- Keeps air in at the front of a cylinder, round a sliding rod.
- Rod: 20 f8, hard chromed and ground, up to 0.5 m/s.
- Groove in the collar: 28 mm across, 4.5 mm wide. Datum is its front wall, which has a 20.6 mm hole. The rear wall has a 22 mm hole, through which the seal must be fitted by hand.
- Pressure comes from the rear only: 0.5 to 10 bar, 15 at proof. Drag must stay low, since the cylinder has to move at 0.5 bar.
- Lithium grease, dry filtered air, -10 to 60 °C.
- Replaced in service; 20,000 a year for new cylinders.

Pressure from one side and low drag call for a U-cup: its lips touch lightly, and the air spreads them as it rises. An O-ring would need its full squeeze at all times.

Nitrile suits air, lithium grease and this temperature range, and is soft enough to fold through the 22 mm hole. The ring is pressed in a two-plate mould.

- Between rod and groove there are 4 mm. The free lips span 4.7, from 19.3 to 28.7 across, so they are squeezed by 15 %.
- Each lip narrows to 0.65 mm at its open end. A round root of 0.6 radius joins the two.
- The heel is 1.8 long and 0.15 clear on each side, so only the lips rub. It rests on the front wall.
- The seal is 4 long, which leaves 0.5 in the groove for air to get behind it.

CAD program (CadQuery, mm):

```python
"""Rod seal. U-cup, open toward the pressure; origin on its heel."""

import cadquery as cq

ROD_D = 20
SEAL_GROOVE_D = 28
CUP_W, CUP_HEEL = 4, 1.8
CUP_HEEL_PLAY, CUP_FLARE = 0.15, 0.35
CUP_LIP, CUP_LIP_EDGE, CUP_ROOT_R = 1.0, 0.4, 0.6

inner, outer = ROD_D / 2, SEAL_GROOVE_D / 2
middle = (inner + outer) / 2

seal = (
    cq.Workplane("XZ")
    .moveTo(inner + CUP_HEEL_PLAY, 0)
    .lineTo(outer - CUP_HEEL_PLAY, 0)
    .lineTo(outer - CUP_HEEL_PLAY, -CUP_HEEL)
    .lineTo(outer + CUP_FLARE, CUP_LIP_EDGE - CUP_W)
    .lineTo(outer, -CUP_W)
    .lineTo(outer - CUP_LIP + CUP_FLARE, -CUP_W)
    .lineTo(middle + CUP_ROOT_R, -CUP_HEEL - CUP_ROOT_R)
    .threePointArc((middle, -CUP_HEEL), (middle - CUP_ROOT_R, -CUP_HEEL - CUP_ROOT_R))
    .lineTo(inner + CUP_LIP - CUP_FLARE, -CUP_W)
    .lineTo(inner, -CUP_W)
    .lineTo(inner - CUP_FLARE, CUP_LIP_EDGE - CUP_W)
    .lineTo(inner + CUP_HEEL_PLAY, -CUP_HEEL)
    .close()
    .revolve(360, (0, 0, 0), (0, 1, 0))
)

result = seal
```
